One rod links the motor's crank to the lift linkage of a robot that raises 600 kg racks.

- Pin centres: 105 mm apart.
- Crank end: a 20 mm journal with 15.3 mm between its collar and its circlip.
- Linkage end: a 20 mm pin held on both sides in a fork 17 mm wide. The fork's floor lies 28 mm from the pin's centre.
- Both ends run in the robot's common lined bush, 20 × 23 × 15 mm.
- Load: about 8 kN in tension over the whole stroke. The crank makes half a turn for each lift, and the rod swings by about 10°.
- No grease in service; dry, dusty air.
- 2,000 a year.

The load is a straight pull, so a flat bar with two eyes is enough. It is cut from S355 plate, faced to thickness, and both eyes are bored in one holding, which keeps them parallel and 105 mm apart.

The 15 mm thickness comes from the journal: it leaves 0.3 mm of play and backs the bush over its full length. The bush then sees 8,000 / (20 × 15) = 27 MPa, which a lined bush carries dry.

The eyes have an 18 mm radius. Beside the 23 mm bore there remain (36 − 23) × 15 = 195 mm², so the stress is 41 MPa; the 22 mm wide shank sees 24 MPa. Both are small for this steel. The eye clears the fork's floor by 10 mm. Radii of 20 mm lead from shank to eye, so there is no sharp corner where the pull spreads out.

The part in FreeCAD (millimetres):

```python
"""Drive rod."""

import math

import FreeCAD as App
import Part
from FreeCAD import Vector

BUSH_D = 23
DRIVE_ROD_L = 105
EYE_R = 18
ROD_T = 15
ROD_W = 22


def bores(solid, d, z0, z1, points=((0, 0),), lead=0.5):
    """Through bores with a lead-in at z1."""
    r = d / 2
    section = [(0, z0), (r, z0), (r, z1 - lead), (r + lead, z1), (0, z1)]
    corners = [Vector(x, 0, z) for x, z in section]
    face = Part.Face(Part.makePolygon(corners + corners[:1]))
    bore = face.revolve(Vector(0, 0, 0), Vector(0, 0, 1), 360)
    for x, y in points:
        solid = solid.cut(bore.translated(Vector(x, y, 0)))
    return solid


def rod_outline(length, radius=20):
    """Two eyes joined by a straight bar, with the necks rounded by radius."""
    # Neck arc at the first eye, tangent to the eye and to the side of the bar
    cy = ROD_W / 2 + radius
    cx = math.sqrt((EYE_R + radius) ** 2 - cy**2)
    centre = Vector(cx, cy, 0)
    on_eye = centre * (EYE_R / (EYE_R + radius))
    on_bar = Vector(cx, ROD_W / 2, 0)
    towards = (on_eye + on_bar) * 0.5 - centre
    middle = centre + towards * (radius / towards.Length)

    def neck(right, side):
        return [
            Vector(length - p.x if right else p.x, side * p.y, 0)
            for p in (on_eye, middle, on_bar)
        ]

    a, b = neck(False, -1), neck(True, -1)
    c, d = neck(True, 1), neck(False, 1)
    curves = [
        Part.Arc(a[0], a[1], a[2]),
        Part.LineSegment(a[2], b[2]),
        Part.Arc(b[2], b[1], b[0]),
        Part.Arc(b[0], Vector(length + EYE_R, 0, 0), c[0]),
        Part.Arc(c[0], c[1], c[2]),
        Part.LineSegment(c[2], d[2]),
        Part.Arc(d[2], d[1], d[0]),
        Part.Arc(d[0], Vector(-EYE_R, 0, 0), a[0]),
    ]
    return Part.Face(Part.Wire([curve.toShape() for curve in curves]))


def rod(length):
    face = rod_outline(length).translated(Vector(0, 0, -ROD_T / 2))
    link = face.extrude(Vector(0, 0, ROD_T))
    return bores(link, BUSH_D, -ROD_T / 2, ROD_T / 2, [(0, 0), (length, 0)])


def make_drive_rod():
    return rod(DRIVE_ROD_L)


result = make_drive_rod()
Part.show(result)
```
